Before a ring core can be wound, its loose insulation has to be bound to it. The core already wears a liner, a sleeve and two flat rings. Over these it measures 98.4 in the bore, 191.6 across and 71.6 high, with square edges. The rings' joints lie at those edges and must end up covered.

Next, a shuttle pulls two copper wires of 2.12 mm tightly round it. Later the whole transformer is dipped in varnish and baked, and it runs at up to 155 °C. Air shut in under your layer must be able to get out, and the varnish in. Add no more than 1 mm to any face. 3,000 cores a year.

Glass cloth tape with its own adhesive holds the loose pieces at once and survives both the baking and 155 °C. A ring taping head lays it round the section, half-lapped on the rim, so there are at least two layers everywhere and no gap at a joint.

The turns crowd together in the bore, where two layers become 2 x 191.6 / 98.4 = 3.9. Tape 0.13 thick therefore builds up 0.26 on the rim and 0.5 in the bore. The program draws 0.5 on every face, the most that it takes up: a bore of 97.4, 192.6 across and 72.6 high. That is thin enough to leave the winding its room. The tape turns the square edges with a radius of about 0.5 in the bore and half that on the rim, which is kinder to the enamel of a wire drawn over them.

Closed all round, the wrap would trap air against the core. One opening of 3 is left on the rim, halfway up, to let the air out and the varnish in.

Alone, it couldn't do that: it would end on the unbroken sleeve, with the tape stuck down all round it, and the nearest joints lie 35 away. So before taping, a strip of dry glass tape without adhesive, 10 wide, 0.13 thick and 90 long, is laid up the rim where the opening will be. It is folded 9 over each edge, so that it surely crosses both joints, and held until the tape covers it. Air and varnish then pass along its weave, and the joints stay covered. The rim builds up 0.39 there and the flat faces about 0.42, within the 0.5 that the program draws.

CAD program (CadQuery, mm):

```python
"""Core tape."""

import cadquery as cq

CORE = (50, 95, 70, 0, 0)
CORE_BOARD = 0.8  # insulation all round the core
INSULATED_CORE = (CORE[0] - CORE_BOARD, CORE[1] + CORE_BOARD, CORE[2] + 2 * CORE_BOARD, 0, 0)
FILM = 0.5  # glass cloth tape, lapped all round the core's insulation and each winding; all insulation is of class F
CORE_TAPE = (INSULATED_CORE[0] - FILM, INSULATED_CORE[1] + FILM, INSULATED_CORE[2] + 2 * FILM,
             INSULATED_CORE[3] + FILM, INSULATED_CORE[4] + FILM)
TAPE_VENT = 3  # over a strip of dry glass tape, lets the air out of the taped core, and the varnish in


def ring(inner, outer, height, inner_r, outer_r):
    """Ring about z."""
    body = cq.Workplane("XY", origin=(0, 0, -height / 2)).circle(outer).circle(inner).extrude(height)
    if inner_r:
        body = body.edges(cq.selectors.RadiusNthSelector(0)).fillet(inner_r)
        body = body.edges(cq.selectors.RadiusNthSelector(-1)).fillet(outer_r)
    return body


outside = CORE_TAPE
inside = INSULATED_CORE
opening = TAPE_VENT

vent = (
    cq.Workplane("YZ", origin=(outside[1], 0, 0))
    .circle(opening / 2)
    .extrude(-(outside[1] - inside[1] + 1))
)

result = ring(*outside).cut(ring(*inside)).cut(vent)
```
